Small gear for the wheel-folding drive of a toy rover. Each of two steel shafts carries two, so we need 240,000 a year, and I want a single part for both places.

At the front it turns a 42-tooth acetal gear, module 0.5, 20 degrees, with axes 13.5 mm apart. At the rear it is driven by a single-start acetal worm of the same module and 2.0 mm pitch radius, with axes 5.0 mm apart and at right angles. The big gear covers 2.1 mm of your width.

The shaft is 1.5 mm, knurled at each place and with a flat 0.5 mm from its axis there. The flat's end is the shoulder, and the gear must not turn or creep. There is 3.4 mm of room along the shaft. The outer face takes the shaft's end thrust.

Torque on the shaft reaches 17 mN m, a few turns at a time, greased.

Both centre distances call for 12 teeth: 0.5 x (12 + 42) / 2 = 13.5 mm, and a pitch radius of 3.0 plus the worm's 2.0 makes 5.0 mm. So one gear with straight teeth serves both places. It touches the worm only over a small spot, which is acceptable for short, greased moves.

Both mates are acetal, so this one is moulded in nylon.

The width is 2.5 mm. The tooth force is 17 / 3 = 5.7 N at the pitch circle. With the load at a tooth's tip, its line crosses the middle of the tooth 3.42 mm from the axis, where it is 17 / 3.42 = 5.0 N, 1.06 mm above the root. The tooth is thinned for play. With sharp roots it would be 0.64 mm thick there, so over the 2.1 mm that mesh at the front the root stress would be about 6 x 5.0 x 1.06 / (2.1 x 0.64²) = 37 MPa, and more in the corners. Moist nylon yields at about 45 MPa.

So the roots have a radius of 0.1 mm. The tooth is then 0.69 mm thick at its thinnest, 1.0 mm below the load, and the stress is about 6 x 5.0 x 1.0 / (2.1 x 0.69²) = 30 MPa. So small a radius still raises it about 1.3 times at the surface, to 39 MPa, so the tooth holds, but with little to spare. The radius ends 2.47 mm from the axis, and the tips of both mates come no nearer than 2.5 mm.

The bore is D-shaped: 1.48 mm across, with its flat 0.49 mm from the axis. It is a light press on the shaft, whose knurl keeps it from creeping, and the flat carries the torque. Bore and flat have a lead-in on one face, which goes on first. The other face stays plain for the thrust.

The part in FreeCAD (millimetres):

```python
"""Pinion."""

import math
import FreeCAD as App
import Part
from FreeCAD import Vector

LEAD_IN = 0.3
MODULE, PRESSURE_ANGLE, THINNING = 0.5, 20, 0.06
PINION_TEETH = 12
PINION_W = 2.5
ROOT_R = 0.1  # it ends below the tips of both mates
PIN_D = 1.5
PRESSED_D = 1.48
SHAFT_FLAT = 0.5
KEYED_FLAT = SHAFT_FLAT - (PIN_D - PRESSED_D) / 2


def polar(radius, angle):
    return Vector(radius * math.cos(angle), radius * math.sin(angle), 0)


def slab(outline, thick):
    """A plate of that outline, centred on the XZ plane."""
    points = [Vector(x, -thick / 2, z) for x, z in outline]
    face = Part.Face(Part.makePolygon(points + points[:1]))
    return face.extrude(Vector(0, thick, 0))


def bore(mouth, d, depth):
    """A hole along +z with a lead-in."""
    lead_in = Part.makeCone(d / 2 + LEAD_IN / 2, d / 2, LEAD_IN, Vector(0, 0, mouth))
    hole = Part.makeCylinder(d / 2, depth - LEAD_IN, Vector(0, 0, mouth + LEAD_IN))
    return lead_in.fuse(hole).removeSplitter()


def keyed_bore(mouth, d, flat, depth):
    """A hole along +z for a shaft with a flat, which lies toward +x; the flat too has a lead-in."""
    outline = [(flat + LEAD_IN / 2, mouth), (flat, mouth + LEAD_IN), (flat, mouth + depth), (d, mouth + depth), (d, mouth)]
    return bore(mouth, d, depth).cut(slab(outline, 2 * d))


def gear_outline(teeth):
    """Involute teeth, the first on +x."""
    pressure = math.radians(PRESSURE_ANGLE)
    pitch = MODULE * teeth / 2
    base, root, tip = pitch * math.cos(pressure), pitch - 1.25 * MODULE, pitch + MODULE

    def half_angle(radius):
        roll = math.acos(min(1, base / radius))
        return (math.pi * MODULE / 2 - THINNING) / (2 * pitch) + math.tan(pressure) - pressure - math.tan(roll) + roll

    step = 2 * math.pi / teeth
    edges = []
    for k in range(teeth):
        rising = [polar(r, k * step - half_angle(r)) for r in (root, pitch, tip)]
        falling = [polar(r, k * step + half_angle(r)) for r in (tip, pitch, root)]
        edges += [
            Part.Arc(*rising).toShape(),
            Part.LineSegment(rising[-1], falling[0]).toShape(),
            Part.Arc(*falling).toShape(),
            Part.LineSegment(falling[-1], polar(root, (k + 1) * step - half_angle(root))).toShape(),
        ]
    return Part.Face(Part.Wire(edges))


gear = gear_outline(PINION_TEETH).extrude(Vector(0, 0, PINION_W))

# the upright edges nearest the axis are the roots
upright = [e for e in gear.Edges if abs(e.CenterOfMass.z - PINION_W / 2) < 1e-4]
roots = [e for e in upright if math.hypot(e.CenterOfMass.x, e.CenterOfMass.y) < MODULE * PINION_TEETH / 2]
gear = gear.makeFillet(ROOT_R, roots)

result = gear.cut(keyed_bore(0, PRESSED_D, KEYED_FLAT, PINION_W))
Part.show(result)
```
